In the middle of a servo's gear train, a small pinion turns on a fixed pin and drives the next wheel. It also carries the wheel that drives it. Heights are from the brass face it runs on.

- Pin: hardened, ground, 1.49 mm. Looseness here shows at the steering horn, so keep it very small.
- Driven wheel: steel, module 0.3, 31 teeth, shift −0.33, 20°, 6.5 mm away, from 0.15 to 2.35. Reduction about 2.6.
- Carried wheel: steel, 1.2 thick, 8.35 mm at its tooth roots. It must lie between 2.5 and 3.8 and turn with this part.
- Another gear turns on the same pin from 3.9 upwards, at another speed.
- Torque: 0.17 N·m for 2 s at stall, both ways.
- Greased; 10,000 a year.

Twelve teeth give 2.58:1. So few would be undercut by the hob below a shift of about +0.3; I use +0.5, which thickens the roots and fits the 6.5 mm centres. The tip is 4.5 mm across.

The toothed length is 2.5 mm, which covers the driven wheel with a little over at each end. Above it the same teeth run on for 1.2 mm, turned down to 3.8 mm. They enter a matching hole in the carried wheel, so torque passes through teeth and not through friction.

A 1.5 mm bore leaves 0.01 mm of play on the pin and 0.8 mm of steel under the roots. On top, a narrow land 0.1 mm high keeps the next gear off the wheel's face, so they rub only at a small radius. The tooth load is 0.17 N·m / 1.8 mm = 94 N, which calls for hardened steel: 42CrMo4, turned, hobbed, hardened, then honed in the bore and ground on the stubs. The honing comes after hardening because hardening shifts the bore by microns, and the play is only ten.

The model, in CadQuery:

```python
"""Third pinion."""

import math
import cadquery as cq


class Gear:
    def __init__(self, module, teeth, shift, face, angle=20):
        self.module = module
        self.teeth = teeth
        self.shift = shift
        self.face = face
        self.angle = angle


FINE_LEAD_IN = 0.1  # width of the chamfers on bore, foot and stubs
THIRD_WHEEL = Gear(0.3, 31, -0.33, 1.2)
THIRD_PINION = Gear(0.3, 12, 0.5, 2.5)
BACKLASH = 0.02  # in modules, off each tooth's thickness
HUB_W, HUB_H = 0.4, 0.1  # thrust land on top of each pinion
SHORT_BORE = 1.5


def polar(radius, angle):
    return radius * math.cos(angle), radius * math.sin(angle)


def tip_r(gear):
    return gear.module * (gear.teeth / 2 + 1 + gear.shift)


def root_r(gear):
    return gear.module * (gear.teeth / 2 - 1.25 + gear.shift)


def stub_d(pinion):
    """A pinion's teeth are turned down to this diameter where its wheel is pressed on."""
    return round(2 * root_r(pinion) + 2.2 * pinion.module, 1)


def flank(gear, top):
    """Corners of one flank from the root to the radius top, as (radius, angle from the tooth's middle); the last three lie on the involute."""
    alpha, pitch = math.radians(gear.angle), gear.module * gear.teeth / 2
    base = pitch * math.cos(alpha)
    half = gear.module * (math.pi / 2 + 2 * gear.shift * math.tan(alpha) - BACKLASH) / (2 * pitch) + math.tan(alpha) - alpha
    high = math.sqrt((top / base) ** 2 - 1)
    involute = [(base * math.hypot(1, roll), half - roll + math.atan(roll)) for roll in (0, 0.65 * high, high)]
    return [(root_r(gear), half)] + involute


def teeth(gear, top):
    """Outline of a spur gear with a tooth on +X, its teeth ending at the radius top."""
    side, step = flank(gear, top), 2 * math.pi / gear.teeth
    root, half = side[0]
    outline = cq.Workplane("XY").moveTo(*polar(root, -half))
    for k in range(gear.teeth):
        rise, fall = ([polar(r, k * step + way * a) for r, a in side] for way in (-1, 1))
        outline = (
            outline.lineTo(*rise[1])
            .threePointArc(rise[2], rise[3])
            .threePointArc(polar(top, k * step), fall[3])
            .threePointArc(fall[2], fall[1])
            .lineTo(*fall[0])
            .threePointArc(polar(root, (k + 0.5) * step), polar(root, (k + 1) * step - half))
        )
    return outline.close()


def pinion_outside(pinion, wheel, bore):
    """Turned outline of a pinion, from its hub to its foot, as (radius, z)."""
    hub, stub, land, tip = bore / 2 + HUB_W, stub_d(pinion) / 2, pinion.face + wheel.face, tip_r(pinion)
    return [(hub, land + HUB_H), (hub + HUB_H, land), (stub - FINE_LEAD_IN, land), (stub, land - 2 * FINE_LEAD_IN), (stub, pinion.face), (tip, pinion.face), (tip, FINE_LEAD_IN), (tip - FINE_LEAD_IN, 0)]


pinion = THIRD_PINION
wheel = THIRD_WHEEL
bore = SHORT_BORE

top, hole = pinion.face + wheel.face + HUB_H, bore / 2
blank = (
    cq.Workplane("XZ")
    .polyline(pinion_outside(pinion, wheel, bore) + [(hole + FINE_LEAD_IN, 0), (hole, FINE_LEAD_IN), (hole, top - FINE_LEAD_IN), (hole + FINE_LEAD_IN, top)])
    .close()
    .revolve(360, (0, 0, 0), (0, 1, 0))
)

result = blank.intersect(teeth(pinion, tip_r(pinion) + 0.02).extrude(top))
```
